Turning this screw by gloved hand sets the thickness that a locking clamp will grip. It runs in an M10 x 1.5 thread in the frame, and its tip pushes on a 5 mm thick steel link whose end is rounded to 13 mm radius. With the tip's basic position as datum, the frame's thread runs from 36.5 to 49 mm behind it and the frame ends at 50 mm, with a 12 mm countersink. The screw must go 3 mm further in and 34 mm out, and keep at least 10 mm of thread engaged. Locked, it carries 6.6 kN of pure end thrust and must not creep; it is turned only when unlocked, against a 38 N spring. Dust and damp are normal, and 50,000 are needed each year.

End thrust is easy on the core: 6,600 N over 52.3 mm² is 126 MPa. The tip decides the material. A 13 mm radius bearing on a 5 mm line gives about 1,900 MPa, so the screw is 23MnB4, hardened to 43 HRC.

At this volume it is cold headed, and thread and knurl are rolled. The shank is therefore 8.94 mm, the thread's pitch diameter. The thread runs from 3 to 52 mm behind the tip, which still leaves 12 mm engaged when the screw is 34 mm out. The head starts at 55 mm, so it clears the frame by 2 mm with the screw fully in. The tip is reduced to 7.5 mm, below the thread's root, so that slight spreading there cannot jam the thread.

The knob is 18 mm across and 12 mm long, with a diamond knurl for gloves. The 3° lead angle holds the setting without a lock nut.

The part in FreeCAD (millimetres):

```python
"""Adjusting screw."""

from math import hypot, pi, sin, tan
import FreeCAD as App
import Part
from FreeCAD import Vector

THREAD, PITCH, SHANK_D = 10, 1.5, 8.94  # the shank is at the pitch diameter
SHANK_L, KNOB_L, KNOB_D, KNOB_CHAMFER = 55, 12, 18, 1
TIP_D, TIP_L, THREAD_FROM, THREAD_TO = 7.5, 1.5, 3, SHANK_L - 2 * PITCH  # along the screw from its tip, with the short run-out of ISO 3508
KNURL_TEETH, KNURL_ROWS, KNURL_STEP, KNURL_H = 28, 6, 1.2, 0.35  # diamonds round the knob, their rows, the rows' spacing and their height


def outline(corners):
    """A flat face from corners (x, y, radius)."""
    points = [Vector(x, 0, y) for x, y, _ in corners]
    edges, last = [], points[0]
    for i in range(1, len(corners)):
        point, radius = points[i], corners[i][2]
        if radius:
            back = (points[i - 1] - point).normalize()
            ahead = (points[(i + 1) % len(points)] - point).normalize()
            half = back.getAngle(ahead) / 2
            start = point + back * (radius / tan(half))
            end = point + ahead * (radius / tan(half))
            middle = point + (back + ahead).normalize() * (radius / sin(half) - radius)
            edges.append(Part.LineSegment(last, start).toShape())
            edges.append(Part.Arc(start, middle, end).toShape())
            last = end
        else:
            edges.append(Part.LineSegment(last, point).toShape())
            last = point
    edges.append(Part.LineSegment(last, points[0]).toShape())
    return Part.Face(Part.Wire(edges))


def turned(corners):
    """A round piece about z, from corners (r, z, radius)."""
    return outline(corners).revolve(Vector(0, 0, 0), Vector(0, 0, 1), 360)


def screw_profile(knob):
    shank, end = SHANK_D / 2, SHANK_L + KNOB_L
    thread = [(THREAD / 2, THREAD_FROM, 0), (THREAD / 2, THREAD_TO, 0), (shank, THREAD_TO, 0)]
    return [(0, 0, 0), (TIP_D / 2, 0, 0.8), (TIP_D / 2, TIP_L, 0), (shank, THREAD_FROM, 0), *thread, (shank, SHANK_L, 0.5),
            (knob - KNOB_CHAMFER, SHANK_L, 0), (knob, SHANK_L + KNOB_CHAMFER, 0), (knob, end - 1.5, 1.5), (knob / 2, end, 12), (0, end, 0)]


def diamond(x, half_width, half_height):
    return [Vector(x, half_width, 0), Vector(x, 0, half_height), Vector(x, -half_width, 0), Vector(x, 0, -half_height)]


root, width = KNOB_D / 2 - KNURL_H, pi * (KNOB_D - 2 * KNURL_H) / KNURL_TEETH - 0.1
half_width, half_height = width / 2, KNURL_STEP - 0.1
# the flanks lean at 45 degrees, so each side moves in by the tooth's height
scale = 1 - (KNURL_H + 0.05) * hypot(half_width, half_height) / (half_width * half_height)
base = diamond(-0.05, half_width, half_height)
top = diamond(KNURL_H, half_width * scale, half_height * scale)
loops = [base[::-1], top]
for i in range(4):
    j = (i + 1) % 4
    loops.append([base[i], base[j], top[j], top[i]])
tooth = Part.Solid(Part.Shell([Part.Face(Part.makePolygon(loop + loop[:1])) for loop in loops]))

screw = turned(screw_profile(root))
teeth = []
for row in range(1, KNURL_ROWS + 1):
    placed = tooth.translated(Vector(root, 0, SHANK_L + KNOB_CHAMFER + KNURL_STEP * row))
    for i in range(KNURL_TEETH):
        angle = 180 / KNURL_TEETH * row + 360 / KNURL_TEETH * i
        teeth.append(placed.rotated(Vector(0, 0, 0), Vector(0, 0, 1), angle))

result = screw.fuse(teeth)
Part.show(result)
```
